This lid closes the grease-filled gear room of a robot's forearm drive and carries the 1.7 kg motor. Measured from the gear's axis, the motor's axis lies at x = −54 mm. The housing's opening has radii of 42 round the gear and 30 round the motor's axis; its face has M5 threads at radius 50 (0, 58, 105, −105 and −50°) and at radius 36 round the motor's axis (90, 180, −90°), and seats for 6 mm dowels at (8.7, 49.2), a slot, and (−33, −42), a hole. The motor has a 50 mm pilot, four M5 screws on a 70 circle and a 49 mm pinion on its shaft. A fixed cable tube of 32 mm, held by three M3 screws on a 39 circle, passes the gear's axis, and a bracket takes M6 screws at (31, 18) and (47, 18). Tooth force peaks at 160 N; the room must be greased without opening it. Yearly need: 200.

The lid sets the gears' centre distance, so the place of the motor's bore from the dowel holes matters more than strength: the gear itself runs in the housing, and the other bore only holds the tube. I cut it by laser from 8 mm aluminium plate, then finish both bores and the dowel holes in one holding.

The motor's seat goes right through at 50 mm, so the 49 mm pinion passes and the motor comes out complete. That leaves 13 mm of metal between it and the tube's 32 mm seat. The outline is two arcs of 58 and 43 mm radius with tangents, which puts 8 mm of plate outside the centres of the motor's screws.

The motor's M5 threads run through the full 8 mm. The dowels are driven into the lid, in holes 0.02 mm under size; the housing's slot takes up any error in their spacing. Two M6 threads over the room take a lubricator and a vent.

The model, in build123d:

```python
"""Gear lid."""

import math
from collections import namedtuple
from build123d import *

X, Y, Z = Vector(1, 0, 0), Vector(0, 1, 0), Vector(0, 0, 1)
PITCH = {2: 0.4, 3: 0.5, 4: 0.7, 5: 0.8, 6: 1, 8: 1.25, 10: 1.5, 12: 1.75, 16: 2}  # ISO coarse
TAP_DRILL = {2: 1.6, 3: 2.5, 4: 3.3, 5: 4.2, 6: 5, 8: 6.8, 10: 8.5, 12: 10.2, 16: 14}
CLEAR = {2: 2.4, 3: 3.4, 4: 4.5, 5: 5.5, 6: 6.6, 8: 9, 10: 11, 12: 14, 16: 18}  # ISO 273
EDGE = 0.5  # lead-in on seats, spigots and shaft ends
TIGHT = 0.02  # comes off the hole of a dowel that is driven in
Holes = namedtuple("Holes", "face points d depth kind sink", defaults=("drill", None))
Angle = namedtuple("Angle", "wide toe heel screws outline clips slots", defaults=((), ()))
ANGLE_T = 3
CENTRE = [(0, 0)]


def facing(at, normal, x=None):
    """A face through a point. Its own x is the piece's x, or the piece's y where it looks along x."""
    return Plane(origin=at, z_dir=normal, x_dir=x or (Y if abs(normal.X) > 0.9 else X))


def level(z, normal=Z):
    return facing((0, 0, z), normal)


def polar(r, degrees, x=0, y=0):
    return x + r * math.cos(math.radians(degrees)), y + r * math.sin(math.radians(degrees))


def bolt_circle(d, n, start=0):
    return [polar(d / 2, start + 360 * k / n) for k in range(n)]


def places(holes, lift=0):
    """Where the screws of a pattern sit, lifted by what they clamp."""
    return [holes.face.location * Pos(*p, lift) for p in holes.points]


InLine = namedtuple("InLine", "wide high length corner grams rating")
IN_LINE = {
    "Heavy connector": InLine(17, 24, 44, 1, 45, "power and brake, 6 contacts, 600 V 45 A"),
    "Light connector": InLine(14, 18, 40, 1, 18, "power and brake, 6 contacts, 600 V 23 A"),
    "Signal connector": InLine(13, 9, 30, 1, 6, "encoder, 8 contacts and screen, 250 V 3 A"),
    "Wrist power connector": InLine(15, 15, 76, 7.5, 34, "M12 power, M-coded, 6 contacts, 630 V 8 A, IP67"),
    "Wrist signal connector": InLine(15, 15, 76, 7.5, 28, "M12 signal, A-coded, 8 contacts and screen, 30 V 2 A, IP67"),
}
Motor = namedtuple("Motor", "side flange pilot pilot_h pcd screw stator brake encoder shaft shaft_l collar key key_l plugs seal")
SMALL = Motor(60, 7, 50, 3, 70, 5, 88, 32, 20, 14, 30, 4, 5, 20, ("Middle plug", "Encoder plug"), 1.5)


def motor_circle(m):
    return bolt_circle(m.pcd, 4, 45)


Gear = namedtuple("Gear", "module teeth width")
GEAR_4 = Gear(1, 61, 13)
PINION_4 = Gear(1, 47, 13)
BARREL_BACK_R = 58
MOTOR_4_AT = GEAR_4.module * (GEAR_4.teeth + PINION_4.teeth) / 2
LID_T = 8
LID_SCREWS = [polar(50, a) for a in (0, 58, 105, -105, -50)] + [polar(36, a, -MOTOR_4_AT) for a in (90, 180, -90)]
LID_DOWELS = [polar(50, 80), (-33, -42)]  # they fix the gears' centre distance
RACK_AT = (39, 18)
RACK_W = 28
RACK_ENDS = (-139, 65)
RACK_FRONT = 11
RACK_BACK = RACK_FRONT + 2 * IN_LINE["Wrist power connector"].wide
RACK = Angle(
    RACK_W, 8, 16, Holes(level(ANGLE_T), [(-8, 0), (8, 0)], CLEAR[6], ANGLE_T),
    [(RACK_W / 2, RACK_FRONT), (RACK_ENDS[1], RACK_FRONT), (RACK_ENDS[1], RACK_BACK), (RACK_ENDS[0], RACK_BACK), (RACK_ENDS[0], RACK_FRONT), (-RACK_W / 2, RACK_FRONT)],
    [(RACK_ENDS[1] - 10, RACK_FRONT + 8), (RACK_ENDS[0] + 10, RACK_FRONT + 8)],
)
TUBE_4_SEAT = 32
TUBE_4_SCREWS = bolt_circle(39, 3, 90)
LID_HOLES = Holes(level(LID_T), LID_SCREWS, CLEAR[5], LID_T)
LID_PINS = Holes(level(LID_T), LID_DOWELS, 6 - TIGHT, LID_T, "ream")
LID_GREASE = Holes(level(LID_T), [polar(34, -110), polar(34, -20)], 6, LID_T, "tap through")  # lubricator, vent
LID_PILOT = Holes(level(LID_T), [(-MOTOR_4_AT, 0)], SMALL.pilot, LID_T, "seat")
LID_TUBE = Holes(level(LID_T), CENTRE, TUBE_4_SEAT, LID_T, "seat")
LID_TUBE_SCREWS = Holes(level(LID_T), TUBE_4_SCREWS, 3, 5.3, "tap")
LID_MOTOR = Holes(facing((-MOTOR_4_AT, 0, LID_T), Z), motor_circle(SMALL), SMALL.screw, LID_T, "tap through")
LID_RACK = Holes(facing((*RACK_AT, LID_T), Z), RACK.screws.points, 6, LID_T, "tap through")
LID_LOBE = 43
SUNK_HEAD = (11.2, 3.1)  # ISO 10642 M5: diameter, height


def cutter(h):
    """The room that one hole of a pattern takes, below its face."""
    r, deep = h.d / 2, -h.depth
    if h.kind == "tap":
        core, tip = TAP_DRILL[h.d] / 2, deep - 2 * PITCH[h.d]
        section = [(r, 0), (r, deep), (core, deep), (core, tip), (0, tip - 0.36 * core)]
    elif h.kind == "blind":
        section = [(r, 0), (r, deep), (0, deep - 0.6 * r)]
    elif h.kind == "countersink":
        section = [(SUNK_HEAD[0] / 2, 0), (r, r - SUNK_HEAD[0] / 2), (r, deep), (0, deep)]
    elif h.kind == "seat":
        section = [(r + EDGE, 0), (r, -EDGE), (r, deep), (0, deep)]
    else:
        section = [(r, 0), (r, deep), (0, deep)]
    mouth = [(0, h.sink[1]), (h.sink[0] / 2, h.sink[1]), (h.sink[0] / 2, 0)] if h.sink else [(0, 0)]
    return Solid.revolve(Face(Wire.make_polygon([(a, 0, b) for a, b in mouth + section])), 360, Axis.Z)


def sink(*patterns):
    """Cuts patterns of holes into the piece that is being built."""
    add([cutter(h).moved(place) for h in patterns for place in places(h)], mode=Mode.SUBTRACT)


def belted(big, small, apart):
    """Two circles and the tangents between them; the small one lies toward -x."""
    angle = 180 - math.degrees(math.acos((big - small) / apart))
    (ax, ay), (bx, by) = polar(big, angle), polar(small, angle, -apart)
    with BuildSketch() as outline:
        with BuildLine():
            ThreePointArc((ax, -ay), (big, 0), (ax, ay))
            Line((ax, ay), (bx, by))
            ThreePointArc((bx, by), (-apart - small, 0), (bx, -by))
            Line((bx, -by), (ax, -ay))
        make_face()
    return outline.sketch


with BuildPart() as lid:
    extrude(belted(BARREL_BACK_R, LID_LOBE, MOTOR_4_AT), LID_T, dir=Z)
    sink(LID_HOLES, LID_PINS, LID_GREASE, LID_PILOT, LID_TUBE, LID_TUBE_SCREWS, LID_MOTOR, LID_RACK)

result = lid.part
```
